A vacuum ejector of 0.75 kg has to hang between the two side plates of a robot's upper arm, and this piece carries it while also tying the sides together. Measured from the arm's middle, the sides' inner faces stand at ±129 mm and each has two 6.6 mm holes, 20 mm either way from the piece's centre line; the ejector, 195 mm long across the arm, 58 wide and 45 high, is centred 10 mm to one side and has four M5 threads, 9 mm deep, at ±28 mm along its length and ±24 mm across. The arm swings all day in carton dust, and 40 pieces a year are needed.

The load is small, so the neighbours set the size. The piece is a plain bar of 6061-T6, 258 mm long to fill the space between the sides, milled from block. Its two ends decide the arm's width here, so they must be parallel.

It is 16 mm thick, which leaves 5 mm of metal on each side of the M6 threads in its ends. Two threads an end, 40 mm apart, keep it from turning. The 65 mm width leaves 3.75 mm outside the ejector screws' counterbores.

The ejector hangs underneath on four M5 screws from above. Their counterbores go 11 mm deep and leave a 5 mm seat, so a 12 mm screw reaches 7 mm into the ejector's 9 mm threads. The screw pattern sits 10 mm off the middle, as the ejector does.

The model, in CadQuery:

```python
"""Ejector plate."""

import cadquery as cq

PITCH = {4: 0.7, 5: 0.8, 6: 1, 8: 1.25, 10: 1.5, 12: 1.75}
CLEAR = {4: 4.5, 5: 5.5, 6: 6.6, 8: 9, 10: 11, 12: 13.5}
SINK = {4: 7.5, 5: 9.5, 6: 11, 8: 14, 10: 17.5, 12: 20}
UPPER_HALF = 145
UPPER_T = 16
CROSS_W = 65
CROSS_T = 16
CROSS_SCREWS = (-20, 20)
CROSS_L = 2 * (UPPER_HALF - UPPER_T)
EJECTOR_SCREWS = [(x, y) for x in (-24, 24) for y in (-28, 28)]
ARM_EJECTOR_X = 10  # from the arm's middle


def tapped(body, face, points, size, depth):
    """A blind thread; the tap drill goes three pitches deeper."""
    drill = round(size - PITCH[size] + 0.01, 1)
    return (
        body.faces(face)
        .workplane(origin=(0, 0, 0))
        .pushPoints(points)
        .cboreHole(drill, size, depth, depth + 3 * PITCH[size])
    )


def sunk(body, face, points, size, depth):
    """Clearance and counterbore for a socket cap screw."""
    return (
        body.faces(face)
        .workplane(origin=(0, 0, 0))
        .pushPoints(points)
        .cboreHole(CLEAR[size], SINK[size], depth)
    )


def cross_blank():
    body = cq.Workplane("XY").box(CROSS_L, CROSS_W, CROSS_T)
    for face in ("<X", ">X"):
        body = tapped(body, face, [(y, 0) for y in CROSS_SCREWS], 6, 13)
    return body


ARM_EJECTOR_SCREWS = [(ARM_EJECTOR_X + y, x) for x, y in EJECTOR_SCREWS]

plate = sunk(cross_blank(), ">Z", ARM_EJECTOR_SCREWS, 5, 11)

result = plate
```
